- Seals a small service hatch through which the backup cells of a robot's encoder board are changed.
- Datum: the centre of the hatch.
- Below it: a flat, powder-coated steel plate with a 126 x 36 mm window, corner radius 3 mm.
- Above it: a flat steel cover, 152 x 62 mm and 3 mm thick, corner radius 5 mm.
- Six M4 screws pass through at (±70, ±25) and (0, ±25) mm. They are 10 mm long and need the plate's full 4 mm of thread.
- The window must stay clear for fingers and cells.
- Dust and splashing water, IP54; indoors, little oil. Opened every few years and closed again.
- 300 a year.

The joint has to seal again after each change of cells, so a loose rubber sheet suits it better than sealant. EPDM stands water and ageing. It swells in mineral oil, which is acceptable here because there is little of it.

At 300 a year the outline is laser-cut from sheet, with no die to pay for. It follows the cover outside and the window inside, which leaves a band 13 mm wide all round. The six 4.5 mm holes lie in that band. At the middle screws, 25 - 18 - 2.25 = 4.75 mm of rubber remains between window and hole. The threads open into the space behind the plate, though, so water must be kept out of the holes too. The narrowest seal is thus the 31 - 25 - 2.25 = 3.75 mm of rubber between each hole and the outer edge. The gasket can't stop water that creeps in under a screw's head and down its thread, so the screws are set in fresh thread sealant each time the hatch is closed.

The sheet is 2 mm thick and is squeezed to about 1.65 mm, or by 17.5%. Gasket, cover and plate then add up to 1.65 + 3 + 4 = 8.65 mm, so the 10 mm screws reach through the whole thread.

CAD program (FreeCAD, mm):

```python
"""Battery gasket."""

import FreeCAD as App
import Part
from FreeCAD import Vector


def grid(dx, dy):
    return [(sx * dx / 2, sy * dy / 2) for sx, sy in ((-1, -1), (1, -1), (1, 1), (-1, 1))]


CLEAR = {3: 3.4, 4: 4.5, 5: 5.5, 6: 6.6, 8: 9, 10: 11, 12: 13.5}
HATCH = (126, 36)
HATCH_COVER = (152, 62)
HATCH_SCREWS = grid(140, 50) + [(0, -25), (0, 25)]
GASKET_T = 2


def oblong(width, height, r):
    """A plate centred on the z axis, its upright edges rounded by r."""
    plate = Part.makeBox(width, height, GASKET_T, Vector(-width / 2, -height / 2, 0))
    upright = [e for e in plate.Edges if e.BoundBox.ZLength > GASKET_T / 2]
    return plate.makeFillet(r, upright)


screw_holes = [
    Part.makeCylinder(CLEAR[4] / 2, GASKET_T, Vector(x, y, 0)) for x, y in HATCH_SCREWS
]

result = oblong(*HATCH_COVER, 5).cut([oblong(*HATCH, 3)] + screw_holes)
Part.show(result)
```
